In a toy's slipping clutch, a coil spring presses a loose gear against its driven half. This part holds the spring's other end on the shaft.

The steel shaft is 2.5 mm thick and knurled where the part goes. It steps up to 3.2 mm at a shoulder, which is the datum. The gear's face is 5.0 mm beyond the shoulder. The spring is 6.5 mm outside and 5.5 mm inside, and must be 6.5 mm long when fitted, where it pushes with 2.9 N. That length sets the torque at which the clutch slips, so it must come right without adjustment.

On the other side, a plastic bearing wall stands 5.5 mm behind the shoulder. The part turns beside it at 142 rpm, in grease, and keeps the shaft from drifting that way. Yearly need: 100,000.

The spring's seat has to lie 6.5 − 5.0 = 1.5 mm behind the shoulder. So a nose of exactly that length stands on the seat and stops on the shoulder when the collar is pressed home. The mould then sets the spring's length, and nobody adjusts it.

The nose is 5.3 mm across and centres the spring from inside with 0.2 mm of play. The flange behind it is 7.5 mm across, so the whole coil is backed, and 1.5 mm thick.

A 5.6 mm hub carries on to 0.3 mm from the bearing wall and limits the shaft's float. The bore is 2.48 mm wide and 5.2 mm long, and the knurl bites along it; 2.9 N is a small push for that grip. The grease eases the end that may rub on the wall, and acetal moulds to size in a simple two-part tool.

The part in CadQuery (millimetres):

```python
"""Clutch collar. z = 0 on the hub's end beside the bearing wall, and z runs toward the gear; the shaft's shoulder is at z = 5.2."""

import math
import cadquery as cq

GRIP = 0.02
JOURNAL_D = 2.5
HUB_BORE = JOURNAL_D - GRIP
LAST_X = 1.5
CLUTCH_X, CLUTCH_SPRING = 8.7, (0.5, 6.5, 4, 10.5, 6.5)  # wire, outside, coils, free and fitted length; 2.9 N, so the dogs slip at 14 mN m


def slope(degrees):
    return math.tan(math.radians(degrees))


SPRING_PILOT = CLUTCH_SPRING[1] - 2 * CLUTCH_SPRING[0] - 0.2
COLLAR_L = CLUTCH_X + LAST_X - CLUTCH_SPRING[4]
DRAFT = slope(0.6)

# Half section as (radius, z): the drafted outside going up, then the bore with its lead-ins going down
profile = [
    (HUB_BORE / 2 + 0.3, 0),
    (5.6 / 2 - (COLLAR_L - 1.5) * DRAFT, 0),
    (5.6 / 2, COLLAR_L - 1.5),
    (7.5 / 2 - 1.5 * DRAFT, COLLAR_L - 1.5),
    (7.5 / 2, COLLAR_L),
    (SPRING_PILOT / 2, COLLAR_L),
    (SPRING_PILOT / 2 - 1.5 * DRAFT, COLLAR_L + 1.5),
    (HUB_BORE / 2 + 0.1, COLLAR_L + 1.5),
    (HUB_BORE / 2, COLLAR_L + 1.5 - 0.1),
    (HUB_BORE / 2, 0.3),
]

collar = cq.Workplane("XZ").polyline(profile).close().revolve(360, (0, 0), (0, 1))

result = collar
```
